- Outer skin of a turning drum that closes an opening in a robot's round body. Shut, it must continue the body's surface.
- Datum: the body's upright axis. The body's outside radius is 208 mm; the opening is 161 mm wide and 625 mm high, with straight sides.
- The drum turns half a turn about an upright axis, 182 mm from the datum, in the middle of the opening.
- Behind the skin is the drum's aluminium back, 147 mm wide and 607 mm high, with a radius of 203.9 mm about the datum.
- No screw heads outside. It sees hands, disinfectant wipes and stray UV-C, at 10 to 35 °C.
- Needed: 900 a year.

The skin is a piece of a cylinder, so it can be cut flat and rolled hot over a form, with no mould for each size. ASA, 3 mm thick, suits light and wiping.

It is 155 mm wide and 619 mm high, which leaves 3 mm all round in the opening. The width is settled by the turn: the outer edge swings 78.3 mm from the drum's axis and the opening's side is 80.5 mm away, so at least 2.2 mm remains.

With its outside at 208 mm, its inside is at 205 mm. That leaves 1.1 mm to the drum's back, filled with foam tape, so the surface has no screws. The tape also gives. From 20 to 35 °C the plastic grows about 0.7 mm more in length than the aluminium, and a rigid bond would make it bow.

CAD program (FreeCAD, mm):

```python
"""Flap.

The origin is on the drum's axis, at the skin's mid-height. With the drum shut, the body's axis is at y = -182; the skin's outside looks toward +y.
"""

import math
import FreeCAD as App
import Part
from FreeCAD import Vector

WALL = 3
BODY_R = 208
BAY_W = 161
BAY_H = 625
PIVOT_R = 182
FLAP_GAP = 3
FLAP_W, FLAP_H = BAY_W - 2 * FLAP_GAP, BAY_H - 2 * FLAP_GAP

FLAP_ARC = 2 * math.degrees(math.asin(FLAP_W / 2 / BODY_R))


def make_flap():
    centre = Vector(0, -PIVOT_R, -FLAP_H / 2)
    axis = Vector(0, 0, 1)
    outer = Part.makeCylinder(BODY_R, FLAP_H, centre, axis, FLAP_ARC)
    inner = Part.makeCylinder(BODY_R - WALL, FLAP_H, centre, axis)
    flap = outer.cut(inner)
    flap.rotate(centre, axis, 90 - FLAP_ARC / 2)
    return flap


result = make_flap()
Part.show(result)
```
